The piston of an air cylinder must not touch its barrel with metal. This ring sits in the piston's groove and is the sliding bearing between them.

- Barrel: polished stainless steel, 25 mm bore.
- Piston: one solid piece of aluminium, 24.4 mm in diameter. From its rear face, the groove runs from 1.2 to 4.2 mm, with a floor of 22.4 mm diameter.
- The ring has to get over the piston into that groove by hand.
- Side load 11 N, sliding at up to 500 mm/s, 40 strokes a minute. It is greased once, and the air carries no oil.
- -10 to 60 °C. It must not jam in the bore when warm.
- A separate seal holds the pressure, so the ring may leak.

One goes in each cylinder, 20,000 a year.

Since the ring may leak, it can be slit, and a slit ring springs over the piston. Acetal suits this: it slides well on polished steel with little grease, and it is elastic. Opening the 1.2 mm section from a mean radius of 11.8 to 12.8 mm strains it by about 0.6 x (1/11.8 - 1/12.8) = 0.4 % if it opens evenly.

It is injection moulded with a plain rectangular section, 22.4 mm inside and 24.8 outside. That stands 0.2 mm above the piston and leaves 0.1 mm to the bore all round. The width of 2.8 mm gives 0.2 mm of play in the groove.

The slit is 1.2 mm. Warmed from 20 to 60 °C, the ring grows about 74 x 0.00011 x 40 = 0.3 mm in length, so the slit stays open and the ring doesn't push outwards. The load is light: 11 / (24.8 x 2.8) = 0.16 MPa.

The part in OpenSCAD (millimetres):

```openscad
// Wear ring, drawn with one end face at z = 0.
// WEAR_GROOVE is the floor's diameter, the start from the piston's front face (not the rear) and the width.

$fn = 96;

WEAR_GROOVE = [22.4, 8.8, 3];
WEAR_D = 24.8;
RING_PLAY = 0.2;
RING_SLIT = 1.2;

// The half section of a plain ring or groove.
module band(outer, inner, z, width) {
    translate([inner / 2, z])
        square([(outer - inner) / 2, width]);
}

outer = WEAR_D;
groove = WEAR_GROOVE;

root = groove[0];
width = groove[2];

difference() {
    rotate_extrude()
        band(outer, root, 0, width - RING_PLAY);
    translate([-outer / 2, 0, 0])
        cube([outer, RING_SLIT, 2 * width], center = true);
}
```
